Design the insulating cover of a 15 kV fuse cutout that leans 18° from the vertical on coastal poles, in salt, rain and strong sun; 30,000 are needed a year. It encloses a 20 mm glass-fibre rod, 246 mm long, with three steel fittings crimped on: measured from the rod's middle, the live end sockets reach ±130 mm and narrow inward from 31.5 to 26 mm over 31 mm, their tongues, 24 mm wide and 8.5 mm thick, point forward flush with those ends, and the earthed centre sleeve, 33 mm across and 40 mm long, sends a 19 mm round arm backward. Creepage from each live end to the arm must be at least 300 mm, the impulse level is 95 kV, the tongues stay bare from 35 mm ahead of the rod's axis, and bolted hardware crosses the ends beyond ±135 mm.

Only 112 mm of height separates a tongue from the arm (121.5 − 9.5), so a plain sleeve falls far short of 300 mm of creepage. Four sheds on each half, 101 mm across at 20.5 mm pitch, add about 60 mm each and bring it to about 350 mm.

The material is silicone, for sun and salt. Injected round the crimped core, it leaves no clearance, but by itself it bonds to neither steel nor glass fibre: the rod and the covered parts of the fittings must be cleaned and primed first, so that it cures fast to them and no water creeps along the joint from a live end to the arm. The sheds taper, 11° above and 2° below, and so leave the mould easily.

The cover is 5 mm thick over the rod. Bosses of 40 mm take in the sockets and the centre sleeve, and 4 mm closes each end, at least 1 mm short of the hardware. A nose wraps each tongue by 4 mm all round and stops 31 mm ahead of the axis, clear of the bolted faces. A 29 mm collar surrounds the root of the arm. The 95 kV impulse is to be tested.

The part in build123d (millimetres):

```python
"""Housing."""

from math import radians, tan
from build123d import *

TILT = 18
FORGE_DRAFT = 5
SQUARE_HOLE = 9
BOLT_X = 51.5
DOWELS = [(60, -8), (60, 8)]
DOWEL_HOLE = 3.2
ROD_D, ROD_END = 20, 123
CRIMP_BORE, CRIMP_LEAD = 20.24, 22  # the fittings slide over the rod and are then crimped down on it
HOUSING_END, BOSS_D, TRUNK_D, COLLAR_D, NOSE_X, COVER = 134, 40, 30, 29, 31, 4
SHED_D, SHED_RIM, SHED_PITCH, SHED_GROUPS, SHEDS = 101, 2.6, 20.5, (88, -34), 4
SHED_SLOPE, SHED_UNDER = 11, 2
TONGUE_Z, TONGUE_T, TONGUE_W, TONGUE_END = HOUSING_END - COVER, 8.5, 24, 65.5
SOCKET_D, SOCKET_L, SLEEVE_D, SLEEVE_L = 31.5, 31, 33, 40
ARM_D, ARM_KNEE, PAD_ROOT = 19, -58, (-82, -4.5)
PAD_L, PAD_W, PAD_T, PAD_HOLE = 27, 30, 9, 14  # takes the M12 or 1/2 inch bolt of an IEEE C37.42 crossarm bracket
PIN_D = 3


def spot(point, y=0):
    return Pos(point[0], y, point[1])


BOLT_SEAT = TONGUE_Z - TONGUE_T
PAD = spot(PAD_ROOT) * Rot(0, -TILT, 0)


def outline(points, plane=Plane.XZ):
    """A sketch through corners, rounded where they have a radius."""
    with BuildSketch(plane) as sketch:
        Polygon(*[p[:2] for p in points], align=None)
        for u, v, *radius in points:
            if radius:
                fillet(sketch.vertices().sort_by_distance((u, v, 0))[0], radius[0])
    return sketch.sketch


def disc(centre, d, plane=Plane.XZ):
    with BuildSketch(plane) as sketch:
        with Locations(centre):
            Circle(d / 2)
    return sketch.sketch


def pierce(place, size, depth=20, square=False):
    with Locations(place):
        Box(size, size, depth, mode=Mode.SUBTRACT) if square else Cylinder(size / 2, depth, mode=Mode.SUBTRACT)


def dowel_holes(z, d=DOWEL_HOLE):
    pierce([(x, y, z) for x, y in DOWELS], d)


def make_core_rod():
    with BuildPart() as part:
        Cylinder(ROD_D / 2, 2 * ROD_END)
    return part.part


def end_forging():
    with BuildPart() as part:
        half = TONGUE_W / 2
        extrude(outline([(0, -half), (TONGUE_END, -half, 4), (TONGUE_END, half, 4), (0, half)], Plane.XY), TONGUE_T, taper=FORGE_DRAFT)
        fillet(part.edges().group_by(Axis.Z)[-1], 1)
        revolve(outline([(0, 0), (-SOCKET_D / 2, 0), (SOCKET_L * tan(radians(FORGE_DRAFT)) - SOCKET_D / 2, SOCKET_L, 2), (0, SOCKET_L)]))
        fillet(part.edges(Select.NEW).filter_by(lambda e: e.center().Z > 0.1), 2)
    return part.part


def make_end_fitting(bore=CRIMP_BORE):
    with BuildPart() as part:
        add(end_forging())
        with Locations((0, 0, SOCKET_L)):
            CounterSinkHole(bore / 2, CRIMP_LEAD / 2, SOCKET_L + ROD_END - TONGUE_Z, 90)
        pierce((BOLT_X, 0), SQUARE_HOLE, square=True)
        dowel_holes(0, PIN_D)
    return part.part


def centre_forging():
    with BuildPart() as part:
        end = SLEEVE_D / 2 - SLEEVE_L / 2 * tan(radians(FORGE_DRAFT))
        revolve(outline([(0, -SLEEVE_L / 2), (end, -SLEEVE_L / 2, 2), (SLEEVE_D / 2, 0), (end, SLEEVE_L / 2, 2), (0, SLEEVE_L / 2)]))
        with BuildSketch(Plane.YZ.offset(ARM_KNEE), mode=Mode.PRIVATE) as bar:
            with BuildLine():
                for start in (-45, 45, 135, 225):
                    CenterArc((0, 0), ARM_D / 2, start, 90)
            make_face()
        with BuildSketch(Plane(PAD * Plane.YZ.location), mode=Mode.PRIVATE) as flat:
            y, z = PAD_W / 2 - 1.5, PAD_T / 2
            with BuildLine():
                for s in (1, -1):
                    ThreePointArc((s * y, -s * z), (s * PAD_W / 2, 0), (s * y, s * z))
                    Line((s * y, s * z), (-s * y, s * z))
            make_face()
        extrude(bar.sketch, -ARM_KNEE)
        fillet(part.edges(Select.NEW), 2)
        loft([bar.sketch, flat.sketch], ruled=True)
        extrude(flat.sketch, -PAD_L)
        eye = Plane(PAD * Pos(-PAD_L, 0))
        with BuildSketch(Plane(eye.location * Plane.YZ.location)):
            add(flat.sketch_local)
            split(bisect_by=Plane.YZ)
        revolve(axis=Axis(eye.origin, eye.z_dir), revolution_arc=180)
    return part.part


def make_centre_fitting(bore=CRIMP_BORE):
    with BuildPart() as part:
        add(centre_forging())
        with Locations(Rot(180, 0, 0) * Pos(0, 0, SLEEVE_L / 2)):
            CounterSinkHole(bore / 2, CRIMP_LEAD / 2, SLEEVE_L, 90)
        pierce(PAD * Pos(-PAD_L, 0), PAD_HOLE)
    return part.part


END_PLACES = [Pos(0, 0, TONGUE_Z) * Rot(180, 0, 0), Pos(0, 0, -TONGUE_Z)]


def crimped_core():
    return [make_core_rod(), make_centre_fitting(ROD_D), *[place * make_end_fitting(ROD_D) for place in END_PLACES]]


inserts = crimped_core()
rim, profile = SHED_D / 2, [(0, HOUSING_END), (BOSS_D / 2, HOUSING_END)]
for first in SHED_GROUPS:
    for i in range(SHEDS):
        z = first - i * SHED_PITCH
        above, below = (TRUNK_D if i else BOSS_D) / 2, (TRUNK_D if i < SHEDS - 1 else BOSS_D) / 2
        profile += [(above, z + SHED_RIM / 2 + (rim - above) * tan(radians(SHED_SLOPE)), 2), (rim, z + SHED_RIM / 2, 1.2),
                    (rim, z - SHED_RIM / 2, 1.2), (below, z - SHED_RIM / 2 - (rim - below) * tan(radians(SHED_UNDER)), 2)]
with BuildPart() as part:
    revolve(outline(profile + [(BOSS_D / 2, -HOUSING_END), (0, -HOUSING_END)]))
    with Locations(*[(NOSE_X / 2, 0, side * (TONGUE_Z - TONGUE_T / 2)) for side in (1, -1)]):
        Box(NOSE_X, TONGUE_W + 2 * COVER, TONGUE_T + 2 * COVER)
    noses = part.edges().filter_by(GeomType.LINE).filter_by(lambda e: abs(e.center().Z) > BOLT_SEAT - 2 * COVER and e.center().X > BOSS_D / 2 + 1)
    fillet(noses + part.edges().filter_by(GeomType.CIRCLE).filter_by(lambda e: abs(e.center().Z) > TONGUE_Z), 2)
    extrude(disc((0, 0), COLLAR_D, Plane.YZ), -BOSS_D / 2 - 0.5)
    add(inserts, mode=Mode.SUBTRACT)

result = part.part
```
